- Job: carries the forward thrust of an M24 x 2 steel screw into a steel block.
- Load: 3 kN while the screw turns at 15.7 rpm; 8 kN and 16 N m in a jam. Flank pressure should stay near 5 MPa at 3 kN.
- Datum: a shoulder in the block that faces rearward. In front of it the bore is 34 H7, with a 0.5 chamfer; behind it is a recess 38.5 across and 3 deep.
- A second nut takes the rearward thrust; it ends 16.5 in front of the shoulder. Grease arrives 16 in front and must reach the thread.
- A moving collar comes to 3.5 behind the shoulder.
- The nut must not turn or shift when thrust reverses.
- 300 a year; greased, closed room.

A steel screw sliding under load wants a bronze partner, so this is phosphor bronze, turned with seat, head and thread in one chucking to keep them true to each other.

Forward thrust pulls the head against the shoulder. The head is 38 across and 3 thick, flush with the recess, so the collar never touches it. It bears on about 170 mm², or 47 MPa at 8 kN. The body is 34.05 in a 34 bore: the press fit stops it turning, without a screw or key. It also holds it when thrust reverses, since the second nut then takes the load.

Length comes from the flanks. One turn has 77 mm², so eight full turns give 3,000 / 618 = 4.9 MPa. With lead-ins that makes 18.5 mm, and leaves a 1 mm gap to the other nut for the grease. Pressing closes the thread slightly, so it has to be gauged in place.

The model, in FreeCAD:

```python
"""Lead nut. Pressed in; its head takes the screw's forward load into the block. z runs rearward from the nut's front end, so the block's shoulder lies at z = 15.5."""

import FreeCAD as App
import Part
from FreeCAD import Vector

EDGE, LEAD_IN, MOUTH = 0.3, 0.5, 0.2  # chamfers: broken edge, start of a fit, mouth of a small hole
THREAD = 24
X_CAVITY = 42
NUT_D, NUT_PRESS, NUT_GAP, X_BACKLASH_NUT = 34, 0.05, 1, 4
NUT_L = (X_CAVITY - X_BACKLASH_NUT - NUT_GAP) / 2  # eight full turns each: 5 MPa on the flanks at the rated thrust
NUT_HEAD_D = 38
NUT_HEAD_T = 3


def section(outside, bore):
    """Half section of a turned piece. Corners are (diameter, z), with a chamfer as a third size."""
    corners = [*outside, *reversed(bore)]
    ends = [Vector(c[0] / 2, 0, c[1]) for c in corners]
    points = []
    for i, corner in enumerate(corners):
        p = ends[i]
        if len(corner) == 3:
            for q in (ends[i - 1], ends[(i + 1) % len(ends)]):
                points.append(p + (q - p).normalize() * corner[2])
        else:
            points.append(p)
    return Part.Face(Part.makePolygon(points + points[:1]))


NUT_BORE = [(THREAD, 0, MOUTH), (THREAD, NUT_L, MOUTH)]
NUT_OUTSIDE = [(NUT_D + NUT_PRESS, 0, LEAD_IN), (NUT_D + NUT_PRESS, NUT_L - NUT_HEAD_T), (NUT_HEAD_D, NUT_L - NUT_HEAD_T), (NUT_HEAD_D, NUT_L, EDGE)]

nut = section(NUT_OUTSIDE, NUT_BORE).revolve(Vector(0, 0, 0), Vector(0, 0, 1), 360)

result = nut
Part.show(result)
```
